- Holds the drive-end bearings of a ball screw on the end of a U-shaped steel rail, and carries the belt drive in front of it.
- Datum: screw axis; x across the rail, y away from the bed.
- Rail end: 86 mm wide, y −30 (bed) to −4. M5 threads at (±37, −18), M4 at (±12, −25), 4 mm dowels standing 6 mm out at (±30, −25).
- Bearing pair: 32 mm outside, 20 mm wide together. A cover on four M3 screws, on a 39 mm circle, takes the last 3 mm.
- Drive: four M5 screws on a 42 mm square, reaching 10.5 mm in, and two 4 mm pins at (±30, −25), reaching 5 mm into the front of the dowel holes.
- Rail side: a rubber stop ring, 25 x 18 x 12.5 mm, must stand 10 mm out. The 16 mm screw passes through.
- An optional rail cover needs two M3 threads in the outer edge.
- Loads: 380 N belt pull, 41 mm before the pair's middle; 1.9 kN thrust both ways.
- Keep it light. 400 a year.

The housing must put the bearings on the screw's axis and pass belt pull and thrust into the rail. At 400 a year I mill it from 6061-T6 plate; a casting would need a tool and the same boring.

- It is 22 mm thick: a 17 mm deep bearing seat, which leaves the pair 3 mm proud for its cover, and 5 mm behind it. Thrust toward the rail presses on the shoulder between 26 and 32 mm: 1,900 / 273 mm² = 7 MPa.
- The stop ring presses into a 24.6 mm seat, 2.5 mm deep, in the rail side.
- Only the first 12 mm has the full 86 x 57.7 mm outline. That gives the upper drive screws their 10.5 mm of thread. Behind it the housing shrinks to the rail's section and a 38 mm boss, which saves weight.
- The dowel holes are 4.02 mm, so the dowels locate it with 0.02 mm of play.
- Its foot stays 0.3 mm off the bed, so only the rail touches.

The part in CadQuery (millimetres):

```python
"""Bearing housing."""

import math
import cadquery as cq

PITCH = {3: 0.5, 4: 0.7, 5: 0.8, 6: 1.0}
CLEARANCE = {3: 3.4, 4: 4.5, 5: 5.5, 6: 6.6}
COUNTERBORE = {4: (7.5, 4.5), 5: (9.5, 5.5), 6: (11, 6.5)}  # diameter, depth
DRILL_POINT = 140
LEAD_IN = 0.5
PLATE_T, ADAPTER_T, HOUSING_T = 10, 10, 22
HOUSING_AT = PLATE_T + ADAPTER_T
RAIL_W = 86
BASE_Y = -30
WALL_Y = -4
END_SCREWS = {5: (37, -18), 4: (12, -25)}  # thread: X and Y in each end of the rail
DOWEL_X = 30
DOWEL_Y = -25
DOWEL_SLIP = 4.02
SUPPORT_TOP, SUPPORT_R = 28, 2
SUPPORT_FOOT = BASE_Y + 0.3  # only the rail touches the bed
HOUSING_FLANGE_T, HOUSING_BOSS_D, HOUSING_STEP_R = 12, 38, 6  # the boss round the bearings
FLANGE_SQUARE, FLANGE_THREAD = 42, 14
COVER_HOLE_X, COVER_HOLE_Z, COVER_THREAD = 39, 6.5, 6  # M3 for an optional rail cover
FIXED_BEARING = (12, 32, 10)
BEARING_PROUD, SHOULDER_D, SHAFT_WAY = 3, 26, 18  # the pair stands out of the housing, into its cover
SHOULDER_AT = HOUSING_AT - BEARING_PROUD + 2 * FIXED_BEARING[2]
COVER_PCD = 39
COVER_SCREW_THREAD = 8
BUFFER_OD = 25
BUFFER_SEAT = 2.5
BUFFER_GRIP = 0.4
BUFFER_SEAT_D = BUFFER_OD - BUFFER_GRIP
SIDES = (1, -1)


def turned(profile):
    """A solid of revolution about Z from (radius, z) corners."""
    return cq.Workplane("XZ").polyline(profile).close().revolve(360, (0, 0, 0), (0, 1, 0))


def point_length(d):
    return d / 2 / math.tan(math.radians(DRILL_POINT / 2))


def drill_depth(m, thread):
    return thread + 2 * PITCH[m]


def tapped(points, m, thread):
    """Blind threads down from the workplane's points, with the tap drill's hole beneath each."""
    core, depth = m - PITCH[m], drill_depth(m, thread)
    tool = turned([(0, 0), (m / 2, 0), (m / 2, -thread), (core / 2, -thread), (core / 2, -depth), (0, -depth - point_length(core))]).val()
    return points.eachpoint(lambda loc: tool.moved(loc), True)


def both_sides(x, y):
    return [(side * x, y) for side in SIDES]


def facing_y(y, way=1):
    """A workplane at this Y that looks along it; a point (x, z) of the piece is (x, -way * z) on it."""
    return cq.Workplane(cq.Plane(origin=(0, y, 0), xDir=(1, 0, 0), normal=(0, way, 0)))


def facing_down(z):
    """A workplane at this Z that looks along -Z; Y stays and X turns round."""
    return cq.Workplane(cq.Plane(origin=(0, 0, z), xDir=(-1, 0, 0), normal=(0, 0, -1)))


def rail_fixings(body, outer):
    """Screw and dowel holes that match the rail's end, and two threads for a rail cover."""
    for m, (x, y) in END_SCREWS.items():
        body = body.copyWorkplane(outer).pushPoints(both_sides(x, y)).cboreHole(CLEARANCE[m], *COUNTERBORE[m])
    body = body.copyWorkplane(outer).pushPoints(both_sides(DOWEL_X, DOWEL_Y)).hole(DOWEL_SLIP)
    return body.cut(tapped(facing_y(SUPPORT_TOP).pushPoints(both_sides(COVER_HOLE_X, -COVER_HOLE_Z)), 3, COVER_THREAD))


def housing_step():
    """The part of the housing that continues the rail's section, with a boss round the bearings."""
    boss_r = HOUSING_BOSS_D / 2
    # centre of the fillet between wall and boss, and where it meets the boss
    centre_y = WALL_Y + HOUSING_STEP_R
    centre_x = math.sqrt((boss_r + HOUSING_STEP_R) ** 2 - centre_y**2)
    share = boss_r / (boss_r + HOUSING_STEP_R)
    meet_x, meet_y = share * centre_x, share * centre_y
    return (
        cq.Workplane("XY")
        .moveTo(-RAIL_W / 2, WALL_Y)
        .lineTo(-centre_x, WALL_Y)
        .tangentArcPoint((-meet_x, meet_y), relative=False)
        .threePointArc((0, boss_r), (meet_x, meet_y))
        .tangentArcPoint((centre_x, WALL_Y), relative=False)
        .lineTo(RAIL_W / 2, WALL_Y)
        .lineTo(RAIL_W / 2, SUPPORT_FOOT)
        .lineTo(-RAIL_W / 2, SUPPORT_FOOT)
        .close()
        .extrude(HOUSING_T)
        .edges("|Z and (<X or >X)")
        .fillet(SUPPORT_R)
    )


seat, depth = FIXED_BEARING[1] / 2, SHOULDER_AT - HOUSING_AT
buffer_floor = HOUSING_T - BUFFER_SEAT
housing = (
    cq.Workplane("XY")
    .center(0, (SUPPORT_TOP + SUPPORT_FOOT) / 2)
    .rect(RAIL_W, SUPPORT_TOP - SUPPORT_FOOT)
    .extrude(HOUSING_FLANGE_T)
    .edges("|Z")
    .fillet(SUPPORT_R)
    .union(housing_step())
)
housing = housing.cut(
    turned([(0, 0), (seat + LEAD_IN, 0), (seat, LEAD_IN), (seat, depth), (SHOULDER_D / 2, depth), (SHOULDER_D / 2, depth + 0.5),
            (SHAFT_WAY / 2, depth + 0.5), (SHAFT_WAY / 2, buffer_floor), (BUFFER_SEAT_D / 2, buffer_floor),
            (BUFFER_SEAT_D / 2, HOUSING_T - LEAD_IN), (BUFFER_SEAT_D / 2 + LEAD_IN, HOUSING_T), (0, HOUSING_T)])
)
housing = rail_fixings(housing, facing_down(0))
housing = housing.cut(tapped(facing_down(0).rarray(FLANGE_SQUARE, FLANGE_SQUARE, 2, 2), 5, FLANGE_THREAD))
housing = housing.cut(tapped(facing_down(0).polarArray(COVER_PCD / 2, 0, 360, 4), 3, COVER_SCREW_THREAD))

result = housing
```
